- Magnetic core of a ring current transformer, 600 / 5 A at 50 Hz, one on each phase of an outdoor 12 kV breaker. A controller reads load and fault current from it.
- The primary is a single live bar through the middle: 630 A continuous, 20 kA in a fault.
- The secondary has 120 turns and lies 4 mm thick all round the core. It is earthed.
- Core and winding are cast into an epoxy ring with a 62.5 mm bore, 153 mm outside and 66 mm long. At least 8 mm of resin must cover the winding except where its leads leave, and more is welcome toward the live bar.
- Nothing moves; -40 to +40 °C; no access after casting.
- Yearly need: 6,000.

A closed ring has no joint for the flux to cross, so it needs little magnetising current, and that current is the transformer's error. It is wound from grain-oriented strip, because the flux then follows the rolling direction all the way round. The 0.3 mm strip keeps eddy currents small. A weld holds the end, and annealing removes the strain of winding.

The core is 92 mm inside, 128 mm outside and 40 mm wide, about 60 layers. With the winding on, 8.5 mm of resin is left outside, 9 mm at the ends and 10.75 mm in the bore, where the live bar passes.

The section is 18 x 40 = 720 mm², about 684 mm² of it steel. At 1.5 T it supports 4.44 x 50 Hz x 120 x 1.5 T x 0.000684 m² = 27 V. That drives ten times rated current, 50 A, through 0.5 ohm. A 20 kA fault would give 167 A and need 83 V there, but even at 2 T, where the steel is saturated, the core supports only 36 V. So the controller reads such a fault too low, and its trip setting for faults must lie below 6 kA, ten times rated current. Accuracy at higher fault currents is to be tested, to show how far the reading drops.

The part in build123d (millimetres):

```python
"""CT core."""

import functools
from build123d import *

CT_L = 66
CT_CORE = (46, 64, 40)


def outline(points):
    """A polygon; a corner with a third number is rounded by it."""
    with BuildSketch() as sketch:
        Polygon(*[p[:2] for p in points], align=None)
        for p in points:
            if len(p) > 2:
                fillet(sketch.vertices().sort_by_distance((*p[:2], 0))[0], p[2])
    return sketch.sketch


def section(points, base=0):
    """Half a round piece as (radius, height), to revolve about Z; base is the height of its origin."""
    return Plane.XZ * outline([(p[0], p[1] - base, *p[2:]) for p in points])


def ct_ring(grow):
    """Half the core, or the winding that lies so thick round it."""
    inner, outer, wide = CT_CORE
    corner = (grow,) if grow else ()
    return section([(r, CT_L / 2 + s * (wide / 2 + grow), *corner) for r, s in ((inner - grow, -1), (outer + grow, -1), (outer + grow, 1), (inner - grow, 1))])


@functools.cache
def make_ct_core():
    with BuildPart() as core:
        revolve(ct_ring(0), Axis.Z)
    return core.part


result = make_ct_core()
```
